Design the hollow shaft that links motor, gear and brake in a robot joint. Levels run along z from the joint's centre, positive toward the brake.

- Through the middle: an 18 mm tube that turns at another speed.
- Output seal: 25 mm, z = −61 to −57.
- Gear cam: 28 mm bore with a flat 12.8 mm from the axis, z = −53.5 to −42.5, held by a DIN 471 clip.
- Motor seal: 30 mm, z = −31 to −27.
- Bearings: bore 30, 7 mm wide, starting at z = −26.5 and 5.5.
- Rotor: 51 mm bore, bonded, z = −11.5 to 1.5.
- Clutch: 25 mm bores, two plates driven by a flat 11.6 mm from the axis, from z = 16; a DIN 471 clip at 22.1.
- Encoder hub: 25 mm bore, up to z = 34.1.
- 3,030 rpm; up to 2.2 Nm when the brake catches.

The torque is small. At the clutch's flat, the thinnest place, 1.6 mm of wall remains: 2.2 Nm / (2π × 10.8² × 1.6 mm³) = 2 MPa. What matters is true running and wear under two seals, so the shaft is alloy steel, turned, milled for its flats and ground. The motor seal's track runs at π × 0.030 m × 3,030 / 60 s = 4.8 m/s, and the steel as supplied, at some 30 HRC, is too soft for that: both seal tracks must be hardened to 55 HRC before they are ground.

A 20 mm bore clears the inner tube by 1 mm all round. The diameters step down from the middle, so every piece slides on from its own end. The 51 mm rotor seat has a 53 mm collar as its stop. Shoulders of 33.6 mm locate both bearings by their inner rings, on seats 0.012 mm oversize for a light press.

The cam runs up against the 30 mm journal, and its clip holds it from the other side. One flat drives the cam. A second runs from the clutch to the shaft's end, so that the friction plates can be slid on. The whole shaft is 94.8 mm long.

CAD program (OpenSCAD, mm):

```openscad
// Large motor shaft.

$fn = 96;
eps = 0.01;

out = 67.5;  // origin to the output flange's face
web = 3.5;
sleeve_top = 10;  // round the stator
flange = 12;  // output flange
gear_h = 22;  // strain wave gear: fixed ring
spline_h = 12;  // its rigid ring
cam_h = 11;
journal = 15;  // motor shaft and its bearings
bearing = 21;
bearing_h = 7;
cam_seat = 14;
flat = 1.2;
nose = 12.5;
tail = 12.5;
bore = 10;
tail_flat = 0.9;  // drives both friction plates
stack = 13;  // frameless motor
overhang = 5.5;
rotor = 25.5;
carrier_h = 4;  // rear bearing carrier
// Wave springs: bore, outside, sheet, fitted height, free height, newtons.
preload = [35, 41.6, 0.5, 2, 4, 75];
clutch = [25.3, 35, 0.3, 1, 3.2, 61];

LEAD = 0.4;  // lead-in chamfers
SLIP = 0.015;  // off the radius of a spigot
SEAT = 0.006;  // interference on the radius of a ball bearing's seat
GAP = 0.5;  // between what turns and what stands
seal_h = 4;
star_t = 1.5;
star_lift = 3;
star_shim = 1;
star_springs = 3;
pillar_h = 12;  // carrier to board
BOARD_T = 1.6;
disc_foot = 0.9;
disc_hub_h = 5;
disc_t = 0.6;
// DIN 471: thickness of the clip, diameter of the groove
cam_clip = [1.5, 26.6];
clutch_clip = [1.2, 23.9];

// Levels, from the output up to the cap
spline_z = -out + flange;
cam_z = spline_z + 2;
seat = spline_z + spline_h + gear_h;  // the gear's seat in the housing
front = seat + 2 - bearing_h;  // front bearing
nose_z = spline_z - 1.5 - seal_h;
stack_z = seat + web + 1 + overhang;
deck = sleeve_top + carrier_h;
rear = deck + GAP - preload[3] - bearing_h;  // rear bearing
star_z = deck + star_lift;
clutch_z = star_z - star_shim;
wave_z = star_z + star_t + star_shim;
clip_z = wave_z + (star_springs - 1) * clutch[2] + clutch[3] + star_shim;
board = deck + pillar_h;
parts = board + BOARD_T;
disc_z = parts + disc_foot + disc_hub_h;
shoulder = journal + 0.3 * (bearing - journal);  // a bearing's inner ring

nose_end = nose_z + 0.3;
tail_end = disc_z + disc_t;
cam_top = cam_z + cam_h;
drum0 = stack_z - 2;
drum1 = min(stack_z + stack, rear - 2);

shaft_outline = [
    [bore, nose_end, 0.2],
    [nose, nose_end, 0.3],
    [nose, spline_z - 1],
    [cam_seat - SLIP, spline_z - 1, 0.3],
    [cam_seat - SLIP, cam_top],
    [journal + SEAT, cam_top, 0.3],
    [journal + SEAT, front + bearing_h],
    [shoulder, front + bearing_h],
    [shoulder, drum0],
    [rotor + 1, drum0, 0.3],
    [rotor + 1, stack_z],
    [rotor - SLIP, stack_z],
    [rotor - SLIP, drum1, LEAD],
    [shoulder, drum1],
    [shoulder, rear],
    [journal + SEAT, rear],
    [journal + SEAT, clutch_z, 0.3],
    [tail - SLIP, clutch_z],
    [tail - SLIP, tail_end, LEAD],
    [bore, tail_end, 0.2]
];

// DIN 471 grooves for the clips of cam and clutch: floor radius, from, to.
shaft_grooves = [
    [cam_clip[1] / 2, cam_z - cam_clip[0] - 0.1, cam_z],
    [clutch_clip[1] / 2, clip_z - 0.1, clip_z + clutch_clip[0]]
];

// The point at a distance from one corner towards another.
function towards(a, b, d) =
    let (p = [a[0], a[1]], q = [b[0], b[1]])
    p + (q - p) * d / norm(q - p);

// Corners [r, z] or [r, z, chamfer] of a closed outline, with the chamfers worked out.
function broken(outline) =
    let (n = len(outline))
    [for (i = [0 : n - 1])
        let (c = outline[i])
        for (p = len(c) == 3
                ? [towards(c, outline[(i + n - 1) % n], c[2]),
                   towards(c, outline[(i + 1) % n], c[2])]
                : [c])
            p];

// Revolves a closed outline about the z axis.
module turned(outline) {
    rotate_extrude() polygon(broken(outline));
}

module ring(inner, outer, z0, z1) {
    turned([[inner, z0], [outer, z0], [outer, z1], [inner, z1]]);
}

// Takes off all that lies beyond x, between two levels.
module flat_cut(x, z0, z1) {
    translate([x, -journal - 1, z0])
        cube([journal + 1 - x, 2 * journal + 2, z1 - z0]);
}

difference() {
    turned(shaft_outline);
    for (g = shaft_grooves)
        ring(g[0], journal, g[1], g[2]);
    flat_cut(cam_seat - flat, spline_z - 1 - eps, cam_top);  // drives the cam
    flat_cut(tail - tail_flat, clutch_z, tail_end + 1);
}
```
